In a toy drone a soft lithium pouch cell, 32 x 17 mm and 8 g, lies against the roof of its bay. Between the cell and the door below it there is a gap of 1.4 mm, and the cell must not rattle there or be dented when the drone falls from 1 m. Pouches also vary in thickness and grow a little with age. From the cell's middle, the door has air slots that begin 10.8 mm away toward one end and 11.8 toward the other; they should stay open. Stiffening ribs on the door leave 15 mm of width between them. One is needed per drone, 200,000 a year.

The gap isn't constant, so the filler has to be springy: a foam pad, self-adhesive on the door's side so that it stays there when the cell is changed. At 2 mm thick it is pressed to 1.4, a squeeze of 30%. That holds the cell against the roof and leaves some travel for a thicker or older pouch.

It is 20 x 10 mm, which spreads the push over 200 mm² of the soft pouch. Centred under the cell, it ends 0.8 mm short of the nearer air slots and stays well inside the ribs.

The outline is a rectangle with 1 mm corners, die cut from sheet, since a sharp corner is the first place to peel. How well it cushions the cell in the 1 m fall is to be tested.

The model, in FreeCAD:

```python
"""Cell pad."""

import FreeCAD as App
import Part
from FreeCAD import Vector

CELL_PAD, FOAM_CORNER = (20, 10, 2), 1


def foam_pad(length, width, thickness):
    pad = Part.makeBox(length, width, thickness, Vector(-length / 2, -width / 2, 0))
    corners = [
        e for e in pad.Edges
        if abs(e.BoundBox.ZLength - thickness) < 1e-4
        and e.BoundBox.XLength < 1e-4
        and e.BoundBox.YLength < 1e-4
    ]
    return pad.makeFillet(FOAM_CORNER, corners)


result = foam_pad(*CELL_PAD)
Part.show(result)
```
